This piece turns on the robot's base and carries its shoulder. Datum: slewing axis and floor; x forward, y toward the arm.

Below: reducer case, 280 mm body, 340 flange seated at z = 268, sixteen M12 on 314. A 70×90×10 seal sits on the axis at z = 293 to 303. Shoulder axis: along y, at x = 200, z = 550. From +y its reducer seats at y = 95, 240 body, sixteen M12 on 263. From −y its motor seats at y = 22, 114.3 pilot, four M12 on 200.

Cables, 25 mm thick, rise on the slewing axis and must reach the +y side. The arm's stop lug, 32 mm wide, passes 182 mm from the shoulder axis at y = 120 and must meet 20 mm high buffers at −91.5° and +136.5° from upright. At half a turn a 34 mm post on the base, 208 to 222 from the axis and topping out at z = 246, takes 90 kN.

Shoulder torque peaks at 7,800 N m, slewing at 3,200. 400 yearly.

Two large bearing seats at right angles, tied together stiffly, with 7,800 N m between them: that suits one ductile iron sand casting, with the seats milled afterwards.

The foot is a round deck, 16 mm thick, over the slewing reducer. An 18 mm upright wall rises from it on the arm's side and carries the shoulder drum, 336 mm across. Reducer and motor enter the drum from opposite sides on one axis. A wall alone would bend sideways, so a sloping 16 mm web braces it at its front edge and a 13 mm gusset stands below the drum on the motor's side.

An arched window, 106 by 97 mm, lets the cables through the wall just above the deck. Two blocks on the drum carry the buffers. At the front edge of the deck a striker reaches out to 255 mm and down to z = 228, so it overlaps the post by 18 mm in height. Its root is widened for the 90 kN.

The part in CadQuery (millimetres):

```python
"""Turret."""

from math import cos, radians, sin, tan
import cadquery as cq

ACROSS = {"X": ((1, 0, 0), (0, 1, 0), (0, 0, 1)), "Y": ((0, 1, 0), (1, 0, 0), (0, 0, 1)), "Z": ((0, 0, 1), (1, 0, 0), (0, 1, 0))}
PITCH = {3: 0.5, 4: 0.7, 5: 0.8, 6: 1, 8: 1.25, 10: 1.5, 12: 1.75}


class Holes:
    """Like holes in the face that looks toward `out` at height `at` of `frame`."""

    def __init__(self, out, at, points, d, depth, thread=0, thread_depth=0, frame=cq.Location()):
        self.out, self.at, self.points, self.frame = out, at, points, frame
        self.d, self.depth, self.thread, self.thread_depth = d, depth, thread, thread_depth


class Seat:
    """A bored seat with a flat floor and a lead-in. `cored` is the hole that is there before it."""

    def __init__(self, out, at, d, depth, cored=0, centre=(0, 0), lead=0.8):
        self.out, self.at, self.d, self.depth = out, at, d, depth
        self.cored, self.centre, self.lead = cored, centre, lead


def polar(radius, angle, centre=(0, 0)):
    return centre[0] + radius * cos(radians(angle)), centre[1] + radius * sin(radians(angle))


def ring(diameter, count, first=0, centre=(0, 0)):
    return tuple(polar(diameter / 2, first + 360 * k / count, centre) for k in range(count))


def both_sides(corners):
    """Half an outline and its mirror image in the first axis."""
    return [*corners, *((u, -v, *rest) for u, v, *rest in reversed(corners) if v)]


def oblong(u0, u1, v0, v1, radius=0):
    return [(u0, v0, radius), (u1, v0, radius), (u1, v1, radius), (u0, v1, radius)]


def tapped(out, at, points, size, depth, **more):
    return Holes(out, at, points, round(size - PITCH[size] + 0.01, 1), depth + 3 * PITCH[size], size, depth, **more)


def grease_port(out, at, points, depth):
    return Holes(out, at, points, 8.5, depth, 10, 12)


SHOULDER_X, SHOULDER_Z = 200, 550
LEAN = 23
J2_RANGE = (-90, 135)
OVERRUN = 1.5
SHOULDER = (SHOULDER_X, SHOULDER_Z)
DRAFT = 1
SHOULDER_MOTOR_PILOT, SHOULDER_MOTOR_CIRCLE = 114.3, 200
J1_BODY = 280
J1_FLANGE = 340
J1_SEAT_Z = 268
J1_CASE_BOLTS = ring(314, 16, 11.25)
J1_MASTER = [polar(177, 123.75)]  # an 8 mm pin drops through the turret into the base at J1 = 0
TURRET_UNDER, TURRET_FLANGE_R, TURRET_FLANGE_TOP, TURRET_R, TURRET_TOP, TURRET_CEILING = 252, 218, 274, 190, 312, 296
SHELL_R, SHELL_ROOM, SHELL_RIM, WALL_IN, WALL_OUT = 168, 155, -48, 74, 92
MOTOR_FACE = 22  # seat of the shoulder motor
J2_BODY = 240
J2_BACK_Y = 54
J2_SEAT_Y = 95
J2_CASE_BOLTS = ring(263, 16, 11.25)
WEB_SLOPE, WEB_THICK, WEB_FLARE = 41, 16, -136
HEEL = {WEB_FLARE - 1: [(112, 309), (112, 297), (202, 317, 6), (202, 335, 4)], 60: [(112, 308), (112, 298), (168, 304, 6), (184, 322, 4)]}  # the web's foot, by y
UPRIGHT = [(-156, 305), (-156, 421, 80), (110, 668), SHOULDER, (310, 436), (160, 305)]
ARCH = [(-50, 319, 5), (56, 319, 5), (56, 416, 42), (-50, 416, 42)]
GUSSET = [(62, 305), (62, 480), (200, 480), (310, 436), (160, 305)]
GUSSET_WINDOW = [(98, 324, 8), (98, 384, 16), (178, 372, 10), (150, 324, 8)]
TURRET_PADS = ((-120, -98, 356, 404), (-22, 26, 426, 448), (80, 102, 361, 409))
PAD_HEIGHT = 5
FLANGE_FLAT = 217
POST_AT, POST_R, POST_TOP = (-144, 4), 38, 372
STRIKER_END, STRIKER_TOP = 255, TURRET_UNDER + 1
STRIKER = (both_sides([(STRIKER_END, 17, 3), (189, 26, 3)]), 228)  # outline and underside
STRIKER_ROOT = (both_sides([(194, 22), (184, 25, 2), (184, 50, 4), (174, 50, 4)]), 234)
J2_STRIKER, J2_STRIKE_AT, J2_BUFFER = 16, (120, 182), (30, 20, 8)  # half width; y and radius; diameter, height and stud
J2_STOP_FACE, J2_STOP_TOP = J2_STRIKER + J2_BUFFER[1], 136
J2_STOPS = {side: cq.Location((SHOULDER_X, 0, SHOULDER_Z), (0, 1, 0), end + side * OVERRUN) for side, end in zip((-1, 1), J2_RANGE)}
TURRET_BUFFER_TAPS = [tapped("-X" if side > 0 else "+X", side * J2_STOP_FACE, [J2_STRIKE_AT], J2_BUFFER[2], 12, frame=frame) for side, frame in J2_STOPS.items()]
J2_MASTER_R = 176  # an 8 mm pin passes a second lug, at the arm's lower end, into the front stop block when the arm leans back by LEAN
TURRET_J2_MASTER = Holes("+Y", J2_STOP_TOP, [polar(J2_MASTER_R, LEAN - 90, SHOULDER)], 8, 12)
TURRET_J1_MASTER = Holes("+Z", TURRET_TOP, J1_MASTER, 8, TURRET_TOP - TURRET_UNDER + 1)
TURRET_WITNESS = Holes("-X", -TURRET_FLANGE_R, [(0, 260)], 3, 1, frame=cq.Location((0, 0, 0), (0, 0, 1), 29))  # in line with a pointer on the base at J1 = 0
TURRET_FLANGE_SEAT = Seat("-Z", TURRET_UNDER, J1_FLANGE + 2, J1_SEAT_Z - TURRET_UNDER, 272)
TURRET_PILOT = Seat("-Z", J1_SEAT_Z, J1_BODY, 15, 272)
TURRET_SEAL = Seat("-Z", TURRET_CEILING - 3, 90, 10, 76)
TURRET_J1_TAPS = tapped("-Z", J1_SEAT_Z, J1_CASE_BOLTS, 12, 22)
TURRET_J2_PILOT = Seat("+Y", J2_SEAT_Y, J2_BODY, 25, 232, SHOULDER)
TURRET_J2_TAPS = tapped("+Y", J2_SEAT_Y, [(SHOULDER_X + u, SHOULDER_Z + v) for u, v in J2_CASE_BOLTS], 12, 22)
TURRET_MOTOR_PILOT = Seat("-Y", MOTOR_FACE, SHOULDER_MOTOR_PILOT, 30, 100, SHOULDER)
TURRET_MOTOR_TAPS = tapped("-Y", MOTOR_FACE, ring(SHOULDER_MOTOR_CIRCLE, 4, 45, SHOULDER), 12, 17)
TURRET_CLAMP_AT = (2, 386)
TURRET_CLAMP_TAPS = tapped("+Y", WALL_OUT + PAD_HEIGHT, ring(28, 2, 0, (TURRET_CLAMP_AT[0], 437)), 6, 12)
GUSSET_Y, GUSSET_CLAMP_AT, GUSSET_CLAMP_TURN = (-30, -43), (80, 396), 120
GUSSET_CLAMP_TAPS = tapped("-Y", GUSSET_Y[1], ring(28, 2, GUSSET_CLAMP_TURN, GUSSET_CLAMP_AT), 6, 16)
TURRET_J1_GREASE = grease_port("+Z", TURRET_TOP, [(-40, -105)], 20)
TURRET_J2_GREASE = grease_port("-Y", MOTOR_FACE, ring(212, 2, 90, SHOULDER), 32)
SKIRT_R = 150


def point(axis, at, u=0, v=0):
    along, first, second = (cq.Vector(*way) for way in ACROSS[axis[-1]])
    return along * at + first * u + second * v


def spot(out, at=0, u=0, v=0, turn=0):
    """A place whose Z looks toward `out`."""
    way = point(out, -1 if out[0] == "-" else 1)
    plane = cq.Plane(origin=point(out, at, u, v), xDir=cq.Vector(*ACROSS[out[-1]][1]), normal=way)
    return cq.Location(plane) * cq.Location((0, 0, 0), (0, 0, 1), turn)


def outline(corners):
    """A face through corners (u, v) or (u, v, radius)."""
    if sum(a[0] * b[1] - a[1] * b[0] for a, b in zip(corners, [*corners[1:], corners[0]])) < 0:
        corners = corners[::-1]
    face = cq.Face.makeFromWires(cq.Wire.makePolygon([cq.Vector(*corner[:2]) for corner in corners], close=True))
    for u, v, *radius in corners:
        if radius and radius[0]:
            at = cq.Vector(u, v)
            nearest = min(face.Vertices(), key=lambda vertex: (vertex.Center() - at).Length)
            face = face.fillet2D(radius[0], [nearest])
    return face


def prism(axis, start, end, corners, draft=0, edge=0):
    """Extrudes an outline along an axis; `edge` rounds its far end."""
    out = ("+" if end > start else "-") + axis
    flip = 1 if out in ("+X", "-Y", "+Z") else -1
    face = outline([(u, v * flip, *rest) for u, v, *rest in corners])
    block = cq.Workplane("XY").newObject([face]).extrude(abs(end - start), taper=draft)
    if edge:
        block = block.faces(">Z").edges().fillet(edge)
    return cq.Workplane(obj=block.val().moved(spot(out, start)))


def spun(axis, profile, centre=(0, 0)):
    """Revolves a profile of (radius, height) or (radius, height, corner) about an axis."""
    face = outline(profile).moved(cq.Location(cq.Plane.named("XZ")))
    block = cq.Workplane("XZ").newObject([face]).revolve(360, (0, 0, 0), (0, 1, 0))
    return cq.Workplane(obj=block.val().moved(spot("+" + axis, 0, *centre, turn=7)))


def drill(body, *groups):
    """Cuts holes with their threads and drill points."""
    cuts = []
    for holes in groups:
        r, mouth = holes.d / 2, max(holes.thread, holes.d) / 2
        wall = [(mouth, 0.5)]
        if holes.thread:
            wall += [(mouth, -holes.thread_depth), (r, -holes.thread_depth)]
        wall.append((r, -holes.depth))
        tip = -holes.depth - r / tan(radians(59))
        tool = spun("Z", [(0, 0.5), *wall, (0, tip)]).val()
        cuts += [tool.moved(holes.frame * spot(holes.out, holes.at, *at)) for at in holes.points]
    return body.cut(cq.Workplane("XY").newObject(cuts), clean=False)


def bore(body, *seats):
    """Cuts seats, each with its lead-in."""
    cuts = []
    for seat in seats:
        r = seat.d / 2
        tool = spun("Z", [(0, 0.5), (r + seat.lead + 0.5, 0.5), (r, -seat.lead), (r, -seat.depth), (0, -seat.depth)]).val()
        cuts.append(tool.moved(spot(seat.out, seat.at, *seat.centre)))
    return body.cut(cq.Workplane("XY").newObject(cuts), clean=False)


def on_web(along, out):
    """(x, z) down the turret's sloping web from where it leaves the shell, and out from its face."""
    return polar(along, 180 + WEB_SLOPE, polar(SHELL_R - 1 + out, WEB_SLOPE - 90, SHOULDER))


def turret_outside():
    web = prism("Y", WEB_FLARE - 10, WALL_OUT - 1, [on_web(0, 0), on_web(222, 0), on_web(240, -WEB_THICK), on_web(0, -WEB_THICK)])
    web = web.cut(prism("X", 0, 400, [(SHELL_RIM + 1, 480), (SHELL_RIM + 1, 440, 120), (WEB_FLARE, TURRET_TOP + 3), (WALL_OUT, TURRET_CEILING),
                                      (WALL_OUT, TURRET_UNDER), (-150, TURRET_UNDER), (-150, 480)]))
    sections = [outline(corners).moved(cq.Location(cq.Plane.named("XZ", (0, y, 0)))).outerWire() for y, corners in HEEL.items()]
    heel = cq.Workplane(obj=cq.Solid.makeLoft(sections, True))

    turret = (
        spun("Z", [(0, TURRET_UNDER), (TURRET_FLANGE_R - 0.4, TURRET_UNDER, 2), (TURRET_FLANGE_R, TURRET_FLANGE_TOP, 2), (TURRET_R + 0.6, TURRET_FLANGE_TOP, 4),
                   (TURRET_R, TURRET_TOP, 5), (0, TURRET_TOP)])
        .union(spun("Y", [(0, SHELL_RIM), (SHELL_R - 0.5, SHELL_RIM, 4), (SHELL_R + 0.7, MOTOR_FACE), (SHELL_R - 0.5, WALL_OUT + 1, 4), (SKIRT_R, WALL_OUT + 1),
                          (SKIRT_R - 1, J2_SEAT_Y), (0, J2_SEAT_Y)], SHOULDER))
        .union(prism("Y", WALL_IN, WALL_OUT, UPRIGHT, DRAFT, edge=3))
        .union(prism("Y", *GUSSET_Y, GUSSET, DRAFT))
        .union(web.add(heel))
    )
    # Blends at the upright's foot
    turret = turret.union(
        prism("X", -150, 150, [(WALL_IN - 9, TURRET_TOP - 0.3), (WALL_IN + 0.2, TURRET_TOP - 0.3, 6), (WALL_IN + 0.2, TURRET_TOP + 6.5), (WALL_OUT - 0.2, TURRET_TOP + 6.5),
                               (WALL_OUT - 0.2, TURRET_TOP - 0.3, 6), (WALL_OUT + 9, TURRET_TOP - 0.3), (WALL_OUT, TURRET_TOP - 5), (WALL_IN, TURRET_TOP - 5)])
    )
    turret = turret.cut(prism("Y", WALL_IN - 1, WALL_OUT + 1, ARCH))
    turret = turret.cut(prism("Y", SHELL_RIM, SHELL_RIM + 20, GUSSET_WINDOW))
    for pad in TURRET_PADS:
        turret = turret.union(prism("Y", WALL_OUT - 1, WALL_OUT + PAD_HEIGHT, oblong(*pad, 6), 3 * DRAFT))
    # Socket for a dress-pack post, J1 striker, stop blocks and zero mark of J2
    turret = turret.union(
        spun("Z", [(0, TURRET_TOP - 1), (POST_R + 1, TURRET_TOP - 1), (POST_R, POST_TOP, 2), (POST_R - 8, POST_TOP, 2), (POST_R - 10, TURRET_TOP + 2, 5), (0, TURRET_TOP + 2)], POST_AT)
    )
    for corners, under in (STRIKER, STRIKER_ROOT):
        turret = turret.union(prism("Z", STRIKER_TOP, under, corners, DRAFT))
    for side, root, length in ((1, 50, 60), (-1, WALL_IN + 4, 40)):
        corners = ((J2_STOP_FACE, 155), (J2_STOP_FACE, 204), (J2_STOP_FACE + length, 192), (J2_STOP_FACE + length, 145))
        stop = prism("Y", root, J2_STOP_TOP, [(side * u, v, 3) for u, v in corners])
        turret = turret.union(cq.Workplane(obj=stop.val().moved(J2_STOPS[side])))
    notched = both_sides([(34, 0), (40, 3), (40, 9, 2), (-8, 15)])
    return turret.union(prism("Y", WALL_IN, J2_SEAT_Y, [(SHOULDER_X + v, SHOULDER_Z + SHELL_R + u, *corner) for u, v, *corner in notched]))


def turret_rooms():
    r = TURRET_PILOT.cored / 2
    rooms = spun("Z", [(0, TURRET_UNDER - 5), (J1_FLANGE / 2 - 3, TURRET_UNDER - 5), (J1_FLANGE / 2 - 3, J1_SEAT_Z - 3, 3), (r, J1_SEAT_Z - 3), (r, TURRET_CEILING, 6),
                       (60, TURRET_CEILING), (56, TURRET_SEAL.at), (TURRET_SEAL.cored / 2, TURRET_SEAL.at), (TURRET_SEAL.cored / 2, TURRET_TOP + 1), (0, TURRET_TOP + 1)])
    r = TURRET_J2_PILOT.cored / 2
    return rooms.add(
        spun("Y", [(0, SHELL_RIM - 12), (SHELL_ROOM + 1, SHELL_RIM - 12), (SHELL_ROOM - 1, MOTOR_FACE + 3, 6), (128, MOTOR_FACE + 3), (125, MOTOR_FACE),
                   (TURRET_MOTOR_PILOT.cored / 2, MOTOR_FACE), (TURRET_MOTOR_PILOT.cored / 2, J2_BACK_Y - 3), (r, J2_BACK_Y - 3, 4),
                   (r, J2_SEAT_Y + 10), (0, J2_SEAT_Y + 10)], SHOULDER)
    )


turret = turret_outside().cut(turret_rooms())
for side in (1, -1):
    turret = turret.cut(prism("Y", side * FLANGE_FLAT, side * (FLANGE_FLAT + 5), oblong(-40, 40, TURRET_UNDER - 1, TURRET_FLANGE_TOP + 1)))
turret = bore(turret, TURRET_FLANGE_SEAT, TURRET_PILOT, TURRET_SEAL, TURRET_J2_PILOT, TURRET_MOTOR_PILOT)
turret = drill(turret, TURRET_J1_TAPS, TURRET_J2_TAPS, TURRET_MOTOR_TAPS, TURRET_CLAMP_TAPS, GUSSET_CLAMP_TAPS, TURRET_J1_GREASE, TURRET_J2_GREASE,
               TURRET_J1_MASTER, TURRET_J2_MASTER, TURRET_WITNESS, *TURRET_BUFFER_TAPS)

result = turret
```
